- This housing joins a welding robot's lower arm to its rolling forearm. It hangs on the shoulder drive, so mass counts.
- Datum: elbow axis along y; forearm toward -x; z up.
- Elbow motor flange at y = -22 (pilot 110, four M8 on 145); reducer case at y = 22 (pilot 114, flange 140, twelve M6 on 127).
- Roll axis along x at z = 215. Hollow reducer at x = -238 (pilot 104, twelve M4 on 116). Gear plate at x = -67 (four M5 and two 5 mm dowels on 54.5 radius).
- The 60 mm roll motor hangs from that plate, 73.5 mm beside the roll axis toward -y, and reaches 128 mm toward -x. Two cables lead to it.
- Wire feeder: four M6, 72 x 70 mm apart, above the roll axis.
- Elbow torque 245 N m rated, 612 peak. Runaway: 28 kN from buffers about 90 mm from the elbow axis.
- Spatter and dust; 300 a year. A rubber boot closes the 76 mm hole in the web's -y wall.

Mass out here costs shoulder torque, so the housing is A356, sand cast in a core set and milled from five sides. It is a drum round the elbow reducer and a barrel round the roll axis, joined by a hollow web with 8 mm walls.

The roll motor reaches 103.5 mm from the roll axis, but the barrel's radius is only 79 mm. The barrel therefore has a side window in which the motor lies. The hollow web leads its two cables up from a 25 mm hole.

One M8 thread of the elbow motor falls beside the web's hollow, so it gets a 20 mm boss of its own. All motor and case threads are blind. They lie outside the two pilots, whose O-rings hold the grease. A solid dog 86 mm below the axis takes the buffers' blow. The feeder's bosses end 3 mm above the barrel's crown, so they can be faced without touching it.

CAD program (CadQuery, mm):

```python
"""Elbow housing."""

import math
import cadquery as cq

MOTOR_Y = -22  # flanges of the shoulder and elbow motors
ROLL_Z = 215  # elbow to roll axis
STOCK = 2  # on machined faces of castings
LEAD = 0.8  # lead-in of bores and spigots
PRESS = 0.03
PITCHES = {2: 0.4, 3: 0.5, 4: 0.7, 5: 0.8, 6: 1, 8: 1.25, 10: 1.5, 12: 1.75, 16: 1.5}
TAP_DRILL = {3: 2.5, 4: 3.3, 5: 4.2, 6: 5, 8: 6.8, 12: 10.2, 16: 14.5}
BIG_SIDE, BIG_CORNER, BIG_PILOT, BIG_PCD, BIG_SCREW = 130, 166, 110, 145, 8
RV25_OD, RV25_PILOT, RV25_PCD, RV25_SCREW = 140, 114, 127, 6
CASE_SCREWS = 12
WALL_Z = 20
SEAT_Z = 44
CASE_END_Z = 82
CASE_THREAD, MOTOR_THREAD = 18, 15  # both blind
THREAD = {3: 8, 4: 10, 5: 12, 6: 12, 8: 16, 12: 22}  # depth of the other blind threads
PORT_ANGLE = 15
PORT_THREAD = 8
SMALL_CLIP_BORE = 18
CLIP_EAR = 7.5
SMALL_CLIP_REACH = SMALL_CLIP_BORE / 2 + CLIP_EAR
BARREL_X, BARREL_R, BARREL_WALL, BARREL_TAPER = (-238, -67), 79, 8, -124
WEB_Y, WEB_WALL, ELBOW_R = (MOTOR_Y + 2, 40), 8, 78
WEB = [(-232, 150), (-232, 146), (-59, -51), (0, 0), (45, 60), (45, 102), (-48, 102), (-92, 128), (-70, 160), (-110, 190), (-200, 190)]
SHANK = [(84, -170, -17, 37), (110, -196, -20.5, 40.5), (132, -218, -27, 46), (150, -232, -40, 56), (172, -233, -58, 62)]  # the web flares into the barrel: z, front x, near y, far y
SHANK_REAR = -104
WINDOW_AT, WINDOW_D = (-103, 68), 76
MOTOR_BOSS = 20  # round the motor's thread that lies beside the web's hollow
WEB_HOLE_AT = (-112, 72)
WEB_HOLE = 25
BARREL_CLIP_AT = (-100, 78)  # x and y of the boss for the wrist cables' clip
ELBOW_LUG, ELBOW_DOG = (92, 27, 50, 20), (10, -86, 26, 32)  # x, z, length, height
LUG_Y, DOG_Y, DOG_HOLE = (10, WEB_Y[1]), (6, 62), (12, -88)
TELLTALE = (140, 64, 8)  # drain of the room round the reducer's flange: angle, z and diameter
LEDGE = (-226, 36, 121, 62, 56, 12)  # centre and size
FEEDER_X, FEEDER_Y, FEEDER_D, FEEDER_Z = (-176, -104), 35, 22, 297
BAY_X, BAY_Y, BAY_H = -212, -28, 67  # window for the roll motor
BAY_LIP = [(-60, -111), (-100, -71), (-112, -67), (-126, -73)]  # x and y: its lips end 3 thick along this line
ROLL_PCD, ROLL_SCREW, ROLL_SCREWS, ROLL_THREAD, ROLL_PILOT, ROLL_PILOT_L = 116, 4, 12, 12, 104, 22
MODULE = 1.5
PINION_TEETH = 35
WHEEL_TEETH = 63
GEAR_CENTRES = MODULE * (PINION_TEETH + WHEEL_TEETH) / 2
GEAR_CASE_R = (62, 50)
ROLL_BEARING = (70, 90, 10)
PLATE_R, PLATE_ANGLES, DOWEL_ANGLES, DOWEL = 54.5, (22, 100, 260, 338), (60, 300), (5, 16)
KEY = 4


def pos(x, y, z=0):
    return cq.Location((x, y, z))


def spin(angle):
    return cq.Location((0, 0, 0), (0, 0, 1), angle)


FORWARD = cq.Location(cq.Plane((0, 0, 0), (0, -1, 0), (-1, 0, 0)))  # z along -x
BACKWARD = cq.Location(cq.Plane((0, 0, 0), (0, 1, 0), (1, 0, 0)))  # z along +x
NEAR = cq.Location((0, 0, 0), (1, 0, 0), 90)  # z along -y
FAR = cq.Location((0, 0, 0), (1, 0, 0), -90)  # z along +y
FLIP = cq.Location((0, 0, 0), (1, 0, 0), 180)
ELBOW_JOINT = pos(0, MOTOR_Y) * FAR  # in the elbow
ROLL_SEAT = pos(BARREL_X[0], 0, ROLL_Z) * FORWARD
BARREL_START = pos(BARREL_X[0], 0, ROLL_Z) * BACKWARD
GEAR_SEAT = pos(BARREL_X[1], 0, ROLL_Z) * BACKWARD
ELBOW_PORT = ELBOW_JOINT * spin(PORT_ANGLE) * pos(ELBOW_R, 0, WALL_Z) * BACKWARD
WEB_ENTRY = pos(WEB_HOLE_AT[0], WEB_Y[1] - WEB_WALL, WEB_HOLE_AT[1]) * FAR
BARREL_CLIP = pos(*BARREL_CLIP_AT, ROLL_Z - SMALL_CLIP_REACH) * FAR
LUG_CLIP = pos(ELBOW_LUG[0] + ELBOW_LUG[2] / 2, sum(LUG_Y) / 2, ELBOW_LUG[1]) * BACKWARD  # for the elbow motor's cables
DOG_FACE = pos(DOG_HOLE[0], DOG_Y[0], DOG_HOLE[1]) * NEAR
TELLTALE_PLACE = ELBOW_JOINT * spin(TELLTALE[0]) * pos(ELBOW_R, 0, TELLTALE[1]) * BACKWARD


def at(body, *places):
    """Copies of a body, one at each place."""
    return cq.Workplane().newObject([body.val().moved(place) for place in places])


def spots(place, points):
    return [place * pos(x, y) for x, y in points]


def rod(d, z0, z1):
    """A cylinder from z0 to z1."""
    return cq.Workplane("XY", origin=(0, 0, z0)).circle(d / 2).extrude(z1 - z0)


def block(x0, x1, y0, y1, z0, z1):
    return cq.Workplane("XY").box(x1 - x0, y1 - y0, z1 - z0, centered=False).translate((x0, y0, z0))


def turned(*points):
    """(radius, z) points, revolved about Z."""
    return cq.Workplane("XZ").polyline(points).close().revolve(360, (0, 0, 0), (0, 1, 0))


def tapped(d, depth=None):
    """A blind thread, down from the origin, with its tap drill running on."""
    depth = depth or THREAD[d]
    r, end = TAP_DRILL[d] / 2, -depth - 2 * PITCHES[d]
    return turned((0, 0), (d / 2, 0), (d / 2, -depth), (r, -depth), (r, end), (0, end - 0.36 * r))


def seat(d, z0, z1):
    """A bore from its mouth at z0 to z1, with a lead-in."""
    r, way = d / 2, math.copysign(LEAD, z1 - z0)
    return turned((0, z0), (r + LEAD, z0), (r, z0 + way), (r, z1), (0, z1))


def zero_notch(r0, r1, width):
    return block(r0, r1, -width / 2, width / 2, -width, 1).union(rod(width, -width, 1).translate((r0, 0, 0)))


def polar(r, angle):
    return r * math.cos(math.radians(angle)), r * math.sin(math.radians(angle))


def circle(pcd, count, start=None):
    """Points of a bolt circle; they straddle the axes unless a start is given."""
    start = 180 / count if start is None else start
    return [polar(pcd / 2, start + 360 * k / count) for k in range(count)]


def grease_port(pilot, drum):
    """From the outside of a drum into the room between motor and reducer."""
    r, end = TAP_DRILL[6] / 2, -(drum - pilot / 2 + 4)
    return turned((0, 0), (3, 0), (3, -PORT_THREAD), (r, -PORT_THREAD), (r, end), (0, end - 0.6 * r))


def motor_pad(z0, z1):
    return (
        cq.Workplane("XY", origin=(0, 0, z0))
        .rect(BIG_SIDE + 8, BIG_SIDE + 8)
        .extrude(z1 - z0)
        .intersect(rod(BIG_CORNER + 4, z0, z1))
        .faces("<Z")
        .edges()
        .chamfer(STOCK + LEAD)  # the edge is still broken once the pad is faced
    )


def gear_case_outline(z, radii=GEAR_CASE_R, centres=GEAR_CENTRES):
    """Round the wheel at the origin and the pinion beside it."""
    r0, r1 = radii
    angle = 90 + math.degrees(math.asin((r0 - r1) / centres))
    (x0, y0), (x1, y1) = polar(r0, angle), polar(r1, angle)
    x1 -= centres
    return (
        cq.Workplane("XY", origin=(0, 0, z))
        .moveTo(x0, -y0)
        .threePointArc((r0, 0), (x0, y0))
        .lineTo(x1, y1)
        .threePointArc((-centres - r1, 0), (x1, -y1))
        .close()
        .val()
    )


def elbow_casting():
    (x0, x1), (near, far) = BARREL_X, WEB_Y
    length, taper, inner = x1 - x0, BARREL_TAPER - x0, BARREL_R - BARREL_WALL

    web = cq.Workplane("XZ", origin=(0, near, 0)).polyline(WEB).close().extrude(near - far)
    for (x, z), r in ((WEB[6], 50), (WEB[7], 18), (WEB[5], 6)):
        web = web.edges(cq.selectors.NearestToPointSelector((x, (near + far) / 2, z))).fillet(r)
    web = web.edges().filter(lambda e: e.Length() > 200).fillet(13)

    sections = [
        cq.Sketch()
        .rect(SHANK_REAR - x, y1 - y0)
        .vertices()
        .fillet(0.33 * (y1 - y0))
        .reset()
        .moved(pos((x + SHANK_REAR) / 2, (y0 + y1) / 2, z))
        .faces()
        .val()
        .outerWire()
        for z, x, y0, y1 in SHANK
    ]
    shank = cq.Workplane(obj=cq.Solid.makeLoft(sections))

    boss_x, boss_z = circle(BIG_PCD, 4)[1]
    pilot, end = ROLL_PILOT / 2 - STOCK, ROLL_BEARING[1] / 2
    room = (
        cq.Workplane("XZ", origin=(0, near + WEB_WALL, 0))
        .polyline([(-202, 190), (-202, 130), (-76, -14), (-40, 60), (-64, 96), (-104, 122), (-104, 190)])
        .close()
        .extrude(near - far + 2 * WEB_WALL)
        .cut(at(rod(2 * ELBOW_R, near, far), FAR))
        .cut(at(rod(MOTOR_BOSS, near, far), pos(boss_x, 0, boss_z) * FAR))
    )
    room = room.union(at(turned((0, -STOCK), (pilot, -STOCK), (pilot, 22), (inner, 32), (inner, taper - 2), (end, length - 18), (end, length + STOCK), (0, length + STOCK)), BARREL_START))
    bay = block(BAY_X, BAY_X + length, BAY_Y - GEAR_CENTRES - GEAR_CASE_R[1], BAY_Y, ROLL_Z - BAY_H / 2, ROLL_Z + BAY_H / 2)
    room = room.union(bay.edges("|Y").fillet(6))
    lip = (
        cq.Workplane("XY", origin=(0, 0, ROLL_Z))
        .polyline(BAY_LIP + [(BAY_LIP[-1][0], BAY_LIP[0][1])])
        .close()
        .extrude(GEAR_CASE_R[1], both=True)
    )
    room = room.union(lip)
    room = room.union(at(rod(WINDOW_D, near - 1, 20), pos(WINDOW_AT[0], 0, WINDOW_AT[1]) * FAR))

    body = web.union(shank)
    body = body.union(at(turned((0, -STOCK), (BARREL_R - 3, -STOCK), (BARREL_R, 4), (BARREL_R, taper), (0, taper)), BARREL_START))
    # the barrel runs out into the gear case
    gear_case = cq.Solid.makeLoft([gear_case_outline(taper - length, radii=(BARREL_R, 40), centres=46), gear_case_outline(STOCK)], True)
    body = body.union(at(cq.Workplane(obj=gear_case), GEAR_SEAT))
    body = body.union(at(rod(FEEDER_D, ROLL_Z + 40, FEEDER_Z + STOCK), *[pos(x, s * FEEDER_Y) for x in FEEDER_X for s in (1, -1)]))
    body = body.union(at(rod(16, -18, 0), BARREL_CLIP))
    body = body.union(at(rod(2 * ELBOW_R, near - MOTOR_Y, CASE_END_Z + STOCK), ELBOW_JOINT))
    body = body.union(at(motor_pad(-STOCK, 26), ELBOW_JOINT))
    for (x, z, long, height), (y0, y1) in ((ELBOW_LUG, LUG_Y), (ELBOW_DOG, DOG_Y)):
        lug = block(x - long / 2, x + long / 2, y0, y1, z - height / 2, z + height / 2)
        body = body.union(lug.edges("|Y").fillet(4))
    body = body.union(cq.Workplane("XY").box(*LEDGE[3:]).edges("|Z").fillet(14).translate(LEDGE[:3]))
    return body.cut(room)


PLATE_SCREW_AT = [polar(PLATE_R, a) for a in PLATE_ANGLES]
DOWEL_AT = [polar(PLATE_R, a) for a in DOWEL_ANGLES]
FEEDER_SCREWS = [pos(x, s * FEEDER_Y, FEEDER_Z) for x in FEEDER_X for s in (1, -1)]

elbow = elbow_casting()

# the pad, pilot and threads of the motor, and the pilot, seat and threads of its reducer's case
elbow = (
    elbow.cut(at(rod(2 * ELBOW_R + 4, CASE_END_Z, CASE_END_Z + STOCK), ELBOW_JOINT))
    .cut(at(rod(RV25_OD + 2, SEAT_Z, CASE_END_Z), ELBOW_JOINT))
    .cut(at(seat(RV25_PILOT, SEAT_Z, WALL_Z), ELBOW_JOINT))
    .cut(at(rod(BIG_PILOT, -STOCK, WALL_Z), ELBOW_JOINT))
    .cut(at(turned((0, 0), (BIG_PILOT / 2 + LEAD, 0), (BIG_PILOT / 2, LEAD / math.tan(math.radians(30))), (0, WALL_Z)), ELBOW_JOINT))  # lead-in for the O-ring
    .cut(at(rod(BIG_CORNER + 6, -2 * STOCK, 0), ELBOW_JOINT))
    .cut(at(tapped(BIG_SCREW, MOTOR_THREAD), *spots(ELBOW_JOINT * FLIP, circle(BIG_PCD, 4))))
    .cut(at(tapped(RV25_SCREW, CASE_THREAD), *spots(ELBOW_JOINT * pos(0, 0, SEAT_Z), circle(RV25_PCD, CASE_SCREWS, 0))))
)

elbow = (
    elbow.cut(at(grease_port(RV25_PILOT, ELBOW_R), ELBOW_PORT))
    .cut(at(rod(WEB_HOLE, 0, WEB_WALL), WEB_ENTRY))
    .cut(at(tapped(5), BARREL_CLIP, LUG_CLIP))
    .cut(at(tapped(6), DOG_FACE))
    .cut(at(rod(TELLTALE[2], RV25_OD / 2 - ELBOW_R, 0), TELLTALE_PLACE))
    .cut(at(zero_notch(67, 82, KEY), ELBOW_JOINT * spin(-90) * pos(0, 0, CASE_END_Z)))
    .cut(at(zero_notch(68, 84, KEY), ROLL_SEAT * spin(180)))
)

elbow = (
    elbow.cut(at(rod(2 * BARREL_R + 2, 0, STOCK), ROLL_SEAT))
    .cut(at(seat(ROLL_PILOT, 0, -ROLL_PILOT_L - 3), ROLL_SEAT))
    .cut(at(tapped(ROLL_SCREW, ROLL_THREAD), *spots(ROLL_SEAT, circle(ROLL_PCD, ROLL_SCREWS))))
)

elbow = (
    elbow.cut(at(block(-140, 80, -80, 80, 0, STOCK), GEAR_SEAT))
    .cut(at(tapped(5), *spots(GEAR_SEAT, PLATE_SCREW_AT)))
    .cut(at(rod(DOWEL[0] - PRESS, -DOWEL[1] / 2 - 2, 0), *spots(GEAR_SEAT, DOWEL_AT)))
)

elbow = elbow.cut(at(rod(FEEDER_D + 2, 0, STOCK), *FEEDER_SCREWS)).cut(at(tapped(6), *FEEDER_SCREWS))

result = elbow
```
